- The hard mark of a spinning pistol target: round, no more than 115 mm across, standing upright above its hinge.
- Datum: the hinge pin's axis, 12 mm behind the mark's back face.
- Two lugs, 6.35 mm thick, stand on edge on the back and are permanently joined to it. Their outer faces are 21.95 mm apart, and they run from 12 mm below the datum to 32 mm above.
- Between them an arm bears on the back in two places: 7 to 12 mm below the datum at rest, and 17 to 22 mm above it when a bullet strikes.
- Takes 9 mm to .44 Magnum, up to 6 N s a hit, without cratering.
- Mass up to 0.75 kg, since a heavier mark has to outweigh it.
- Rain and mud; must show up against a dirt bank.
- 10,000 a year.

Craters throw fragments back, so the mark is 450 HB wear plate with one flat face and no holes. It is laser cut from plate that is already hard. At 101.6 mm across and 9.53 mm thick it weighs about 0.65 kg; 12.7 mm plate would come to 0.87 and break the limit.

The disc starts 15 mm above the pin, so the upper stop and the lugs' upper ends lie behind it. Below, a tang runs 27 mm past the rim and ends 12 mm under the pin, where it covers the lower stop. It is 21.95 mm wide, flush with the lugs, so the welds can run along the outside. An 8 mm radius blends the tang into the disc.

Welding softens the plate near the lugs, so it is warmed against cracks and given no more heat than the beads need. Orange powder coat makes it easy to see.

The part in FreeCAD (millimetres):

```python
"""Small plate. Origin in the middle of the disc and of its thickness, the tang below it.

The hinge pin's axis lies 65.8 mm below the origin and 16.765 mm behind it, toward -Y.
"""

import math

import FreeCAD as App
import Part
from FreeCAD import Vector

LUG_T = 6.35
LUG_NOSE = 12
FORK_GAP = 9.25
FORK_W = FORK_GAP + 2 * LUG_T
SMALL_D = 101.6
PLATE_T = 9.53
RIM = 15                        # from the pin to the near edge of the disc
NECK_R = 8
diameter = SMALL_D

# where the sides of the tang meet the disc, and the tang's lower end
neck_z = -math.sqrt((diameter / 2) ** 2 - (FORK_W / 2) ** 2)
lug_end = -(diameter / 2 + RIM + LUG_NOSE)

y = PLATE_T / 2
neck_left = Vector(-FORK_W / 2, y, neck_z)
neck_right = Vector(FORK_W / 2, y, neck_z)
tang = Part.makePolygon([
    neck_left,
    Vector(-FORK_W / 2, y, lug_end),
    Vector(FORK_W / 2, y, lug_end),
    neck_right,
])
arc = Part.Arc(neck_right, Vector(0, y, diameter / 2), neck_left).toShape()
profile = Part.Wire(tang.Edges + [arc])
disc = Part.Face(profile).extrude(Vector(0, -PLATE_T, 0))

neck_edges = [e for e in disc.Edges if abs(e.CenterOfMass.z - neck_z) < 1e-4]
disc = disc.makeFillet(NECK_R, neck_edges)

result = disc
Part.show(result)
```
